This is an end wall of the vented 6 litre bass box in a table speaker. Each box has two, so 4,000 are needed a year. Measure from the wall's outer face and its lower front corner.

- The front and back boards stand 163 mm apart. Each has a raised centre that enters the box and begins 18.3 mm in from the outer face.
- The box is 166 mm high outside. Its top and bottom boards are 12 mm thick, and their ends stop 9 mm from the outer face.
- A drawer slide is fixed to the outer face by three 2.9 x 16 mm tapping screws through its 1.5 mm web. They lie 98 mm up, at 26.5, 81.5 and 136.5 mm from the front.
- When the speaker is lifted, the slide carries 50 N downward.
- The wall must not leak or buzz. It is used indoors.

The wall has to be stiff, airtight and thick enough to hold screws. I use 18 mm MDF, cut on the router: it is dense, has no voids to leak, and just clears the raised centres of the front and back boards.

Rebates 9 mm deep and 12 mm high run along the top and bottom of the inner face. They take the ends of the two boards, give glue on two faces, and leave half the thickness.

The slide's screws reach 16 - 1.5 = 14.5 mm into the wood, and each carries about 17 N. Their 2 mm pilot holes go right through, which is simple to drill, and the screws then plug them.

The holes are symmetrical front to back, so one piece serves both ends of the box. They sit 15 mm above the middle, so a wall glued in upside down would put its slide 30 mm too low. The gluing jig should check that.

The part in FreeCAD (millimetres):

```python
"""Box side. The origin is in the middle of the outer face; y runs up the wall, and z into the box."""

import FreeCAD as App
import Part
from FreeCAD import Vector

HEIGHT = 224
FOOT_H = 5
MID_Z = FOOT_H + HEIGHT / 2
WALL = 12
THICK = 18
SLEEVE_D, SHADOW_GAP = 190, 5
HOUSING_Y = SLEEVE_D + SHADOW_GAP
DRIVER_Z = 102
PILOT_3 = 2
SLIDE_PITCH = 55
BOX_H, BAFFLE_Y, BOX_REBATE = 166, 20, 9
BOX_Y = BAFFLE_Y + WALL
BOX_D = HOUSING_Y - BOX_Y

inner_h = BOX_H - 2 * WALL
plate = Part.makeBox(BOX_D, BOX_H, THICK - BOX_REBATE, Vector(-BOX_D / 2, -BOX_H / 2, 0))
inner = Part.makeBox(BOX_D, inner_h, THICK, Vector(-BOX_D / 2, -inner_h / 2, 0))
side = plate.fuse(inner)

for x in (-SLIDE_PITCH, 0, SLIDE_PITCH):
    side = side.cut(Part.makeCylinder(PILOT_3 / 2, THICK + 2, Vector(x, MID_Z - DRIVER_Z, -1)))

result = side.removeSplitter()
Part.show(result)
```
